In the gear train that rolls a robot's forearm, this is the large gear on the idler shaft. Levels run along the shaft from the gear's rear face.

- It is driven by a pinion with 12 teeth of module 1, 20°, profile shift +0.3, at a centre distance of 44 mm. The pinion's teeth lie between −1 and 13 mm.
- It passes 19 N m at the peak, both ways, to a 12 mm shaft with a 4 × 4 × 12 mm parallel key from 2 to 14 mm. A sleeve of 24 mm diameter on the shaft begins at 16 mm.
- Another shaft is 67.5 mm away. It carries a gear of 55.4 mm diameter from 0 to 12 mm, and one of 73.4 mm from 16 mm on.
- Oil bath, 480 rpm.
- 1,500 are needed a year.

The centre distance fixes 76 teeth. With a shift of −0.3 to match the pinion, the gear is 77.4 mm across. That passes the neighbour in the same plane with 1.1 mm to spare.

It would hit the larger neighbour, so the toothed rim stops at 12 mm, 4 mm before that gear. Only a hub of 24 mm diameter goes on to 16 mm, where it meets the sleeve. It gives the shaft seat a third more length.

The bore is ground 0.02 mm under the shaft. Over 16 mm, at a friction of 0.12, the press fit holds roughly 57 N m, three times the peak. The key is there for safety, so it doesn't hammer when the load reverses.

The blank is turned from 16MnCr5, hobbed, broached for the key and case hardened to 60 HRC.

The part in CadQuery (millimetres):

```python
"""Idler gear. z runs along the shaft, and the gear's rear face, level 0 of the brief, lies at z = 76."""

import math
import cadquery as cq

LEAD_IN = 0.5
PRESS = 0.02  # interference of a keyed hub, or of an outer ring in its seat

# Teeth
module, count, shift = 1, 76, -0.3
start, end = 76, 88
backlash = 0.06  # off each tooth

IDLER_HUB = 92
hub_diameter = 24

# A DIN 6885 A parallel key on +x of a shaft along z
shaft, key_width, key_height = 12, 4, 4
floor = shaft / 2 - 0.6 * key_height
roof = floor + key_height + 0.2


def polar(radius, angle):
    return radius * math.cos(math.radians(angle)), radius * math.sin(math.radians(angle))


def flank():
    """(radius, half angle of the tooth) from root to tip of a 20 degree involute."""
    pressure = math.radians(20)
    pitch = module * count / 2
    base, root, tip = pitch * math.cos(pressure), pitch - module * (1.25 - shift), pitch + module * (1 + shift)
    half = (module * (math.pi / 2 + 2 * shift * math.tan(pressure)) - backlash) / (2 * pitch) + math.tan(pressure) - pressure
    radii = [root + (tip - root) * k / 4 for k in range(5)]
    angles = [math.acos(base / r) for r in radii]
    return [(r, math.degrees(half - math.tan(a) + a)) for r, a in zip(radii, angles)]


# Spur teeth; a tooth stands on +x
side, step = flank(), 360 / count
rim = cq.Workplane("XY", origin=(0, 0, start)).moveTo(*polar(side[0][0], -side[0][1]))
for k in range(count):
    up = [polar(r, k * step - a) for r, a in side]
    down = [polar(r, k * step + a) for r, a in side]
    if k > 0:
        rim = rim.lineTo(*up[0])
    rim = rim.threePointArc(up[2], up[4]).lineTo(*down[4]).threePointArc(down[2], down[0])
gear = rim.close().extrude(end - start)

hub = (
    cq.Workplane("XY", origin=(0, 0, start))
    .circle(hub_diameter / 2)
    .extrude(IDLER_HUB - start)
    .faces(">Z")
    .edges()
    .chamfer(LEAD_IN)
)

# The bore, with both its mouths broken
r = (shaft - PRESS) / 2
bore = (
    cq.Workplane("XZ")
    .polyline([
        (0, start),
        (r + LEAD_IN, start),
        (r, start + LEAD_IN),
        (r, IDLER_HUB - LEAD_IN),
        (r + LEAD_IN, IDLER_HUB),
        (0, IDLER_HUB),
    ])
    .close()
    .revolve(360, (0, 0), (0, 1))
)

keyway = cq.Workplane("XY", origin=(0, 0, start)).box(
    roof, key_width, IDLER_HUB - start, centered=(False, True, False)
)

result = gear.union(hub).cut(bore).cut(keyway)
```
